Small plain bearing for a classroom robot. It works in two places, six per robot, 12,000 a year.

In the first, it sits in an 8 mm hole in a 1.5 mm aluminium post and carries a launcher's pivot shaft. That load reaches 45 N, with slow tilting through 47 degrees. In the second, two of them sit in the 8 mm bore of a plastic wheel 13 mm wide, one from each face, and turn on a fixed axle at up to 185 rpm with up to 19 N each.

The shaft is 3.95 mm stainless steel in both. A 9 mm collar runs against the bearing's end. On the post, the launcher's 8 mm spacer runs against the other end, and there is 1 mm between spacer face and post. There is no lubrication after assembly, and the bearing must not turn or creep in its hole.

One bearing has to hold in thin sheet and in plastic, so it gets a flange on one side and a knurled seat. The seat is 8.08 mm, a light press in the 8 mm holes.

Free-cutting brass C360 turns quickly from bar, but it is not self-lubricating: dry on stainless steel, under 19 N at 185 rpm, it would soon wear loose. Each bore must therefore get a smear of grease at assembly, and the 7 mm between a wheel's two bearings holds a reserve. The bore is reamed to 4.0 mm, which leaves 0.05 mm on the shaft. The bearing is 3.9 mm long, of which a 0.3 mm chamfer in the bore leaves 3.6 mm to carry the shaft, so 45 N gives 45 / (4 x 3.6) = 3.1 MPa.

The flange is 10 mm across and 0.9 mm thick, which fits the 1 mm beside the spacer. It sets the depth and takes the end thrust. The seat is 3 mm long, so in the post it stands 1.5 mm proud, and the collar runs on brass instead of sheet. A 0.3 mm chamfer leads it into the hole.

The model, in build123d:

```python
"""Bush. Its flange stands on z = 0, and its seat is knurled."""

from build123d import *

BORE, CHAMFER = 4, 0.3
BUSH_D, BUSH_L, BUSH_FLANGE_D, BUSH_FLANGE_T = 8.08, 3, 10, 0.9

top = BUSH_FLANGE_T + BUSH_L
with BuildPart() as part:
    with BuildSketch(Plane.XZ) as section:
        Polygon((BORE / 2, 0), (BUSH_FLANGE_D / 2, 0), (BUSH_FLANGE_D / 2, BUSH_FLANGE_T), (BUSH_D / 2, BUSH_FLANGE_T), (BUSH_D / 2, top), (BORE / 2, top), align=None)
        chamfer(section.vertices().group_by(Axis.Y)[-1], CHAMFER)
    revolve(axis=Axis.Z)

result = part.part
```
